- Passes torque from a motor's hub down to a screw, where the two shafts may be 0.3 mm out of line.
- Datum: the top of a nut on the lower shaft, z upward.
- Lower shaft: ends in a flat tang, 3 mm thick, with faces 5.2 wide, up to z = 5.
- Upper hub: 16 mm across, with its face at z = 12. A pair of dogs, in line and 3 mm thick, reaches down to z = 7.5.
- The part must touch neither the nut nor the hub's face, and must put no end load on the motor.
- Torque up to 0.38 N m both ways, at 60 rpm, a few minutes a day.
- It is dropped in by hand, before the motor is lowered blind onto it.
- Inside a housing, 0 to 50 °C. 3,000 a year.

Two crossed slots in a floating disc take an offset in any direction: the disc slides along the tang one way and along the dogs the other. Acetal slides on metal without grease, and it is easily turned and milled from rod.

The disc is 16 mm across, like the hub, and 11 thick. Each slot is 4.5 deep, which leaves a 2 mm web. Resting on the tang, the disc stands 0.5 mm above the nut, with 0.5 mm free under the hub's face and under the dogs. So no thrust reaches the motor.

The slots are 3.1 mm wide, 0.1 more than tang and dogs, which keeps the backlash small. The short tang loads the plastic most: 0.38 N m gives about 21 MPa at its edges, about a third of what acetal bears. A 0.5 mm lead at each slot's mouth helps the blind assembly. Both faces have the same slot, so the disc can't be put in upside down.

The part in build123d (millimetres):

```python
"""Coupling disc. Alike either way up: one slot along x underneath, one along y on top.

z = 0 is the disc's underside, which stands 0.5 above the brief's datum, the top of the nut.
"""

from build123d import *

COUPLING_D = 16
DISC_H = 11
TANG_W = 3
TANG_H = 4.5
TANG_PLAY = 0.1
TANG_LEAD = 0.5
UP = (Align.CENTER, Align.CENTER, Align.MIN)

half = (TANG_W + TANG_PLAY) / 2
slot = [(half + TANG_LEAD, 0), (half, TANG_LEAD), (half, TANG_H), (-half, TANG_H), (-half, TANG_LEAD), (-half - TANG_LEAD, 0)]
with BuildPart() as floating:
    Cylinder(COUPLING_D / 2, DISC_H, align=UP)
    with BuildSketch(Plane.YZ, Plane((0, 0, DISC_H), x_dir=(1, 0, 0), z_dir=(0, 1, 0))):
        Polygon(*slot, align=None)
    extrude(amount=COUPLING_D, both=True, mode=Mode.SUBTRACT)

result = floating.part
```
